Two taper roller bearings sit in each end of a robot's levelling links. Their outer rings rest against a fixed shoulder between them, 6 mm wide and 48 in bore. Their inner rings slide on a 30.00 mm journal, and a screw at its end squeezes them toward each other with about 15 kN.

Your part goes between the two inner rings and decides how tight the bearings run. The rings' facing ends are 38 mm across. Beyond that diameter are cages and rollers, which turn at a different speed.

Castings and bearings vary by some hundredths, so the fitter must be able to set each pivot without machining anything. It is dropped over the journal, blind, before the second bearing. There are four pivots per robot, 1,200 a year.

The length is what matters. A longer ring keeps the inner rings apart and loosens the bearings, and a shorter one tightens them. The nominal length is 6, like the shoulder. The ring is stocked in lengths 0.02 apart, and the fitter measures the pivot and picks one.

The outside is 37, just inside the rings' 38, so it can't touch a cage. The bore is 30.2, loose enough to drop over the journal without jamming. It needs no centring, since it only carries end load.

Inside the outer chamfers, that leaves 324 mm² of face. The screw's 15 kN gives 46 MPa, low enough for plain C45 to keep its length.

It is turned from bar. The outer edges have chamfers of only 0.3, so that nearly all of the narrow face still bears.

The part in CadQuery (millimetres):

```python
"""Link spacer."""

import cadquery as cq

BORE = 30  # bearings 32006
OUTSIDE = 37
SHOULDER_T = 6

result = (
    cq.Workplane("XY")
    .circle(OUTSIDE / 2)
    .extrude(SHOULDER_T)
    .faces("<Z or >Z")
    .edges()
    .chamfer(0.3)
    .cut(cq.Workplane("XY").circle((BORE + 0.2) / 2).extrude(SHOULDER_T))
)
```
